Operators change dispensing needles by hand, several times a shift, and something must hold the needle's hub on the glue valve's Luer cone. Lengths run down from the valve's shoulder. An M10 x 1 male thread lies from 2 to 7.4 mm. The seated hub begins at 9 mm with lugs 7.8 mm across and 1.5 mm thick; below them it is at most 6.73 mm across. Glue at up to 0.7 MPa pushes on the cone's 4.4 mm mouth. The part must come off over the needle, without tools, and weigh little. Each machine takes two, which makes 240 a year.

The push is only 0.7 MPa x 15 mm² = 11 N, so fit matters more than strength. A round cap nut turned from 6061-T6 bar is light, and anodising protects it in use.

The 6.9 mm hole in its floor passes the 6.73 mm hub and catches the 7.8 mm lugs with a land of 0.45 mm all round. The floor is 2 mm thick, and its inner face lies 10.5 mm below the shoulder, exactly under the lugs of a seated hub.

The M10 x 1 thread starts 1 mm below the shoulder, so the nut tightens on the lugs and never on the valve. It runs past the end of the male thread.

Outside, the nut is 13 mm across and 11.5 mm long, which leaves 1.5 mm of wall over the thread and enough to grip with two fingers. A 1 mm chamfer breaks the lower rim.

The part in build123d (millimetres):

```python
"""Needle nut. z points up, and the valve's shoulder lies at z = -22 (OUTLET_LOW)."""

from build123d import *

FINE = 1
OUTLET_LOW = -22
NUT_THREAD = 10
HUB_TOP = OUTLET_LOW - 9


def turned(profile):
    """Revolves (diameter, z) corners about z."""
    revolve(Face(Wire.make_polygon([(d / 2, 0, z) for d, z, *_ in profile])), Axis.Z)


NUT_HOLE = 6.9  # passes the 6.73 hub of ISO 80369-7 and catches its 7.8 lugs

low, top, floor = HUB_TOP - 3.5, OUTLET_LOW - 1, HUB_TOP - 1.5
with BuildPart() as nut:
    turned([(NUT_HOLE, low), (11, low), (13, low + 1), (13, top), (NUT_THREAD, top), (NUT_THREAD, HUB_TOP + 0.2), (NUT_THREAD - FINE, HUB_TOP + 0.2),
            (NUT_THREAD - FINE, floor), (NUT_HOLE, floor)])

result = nut.part
```
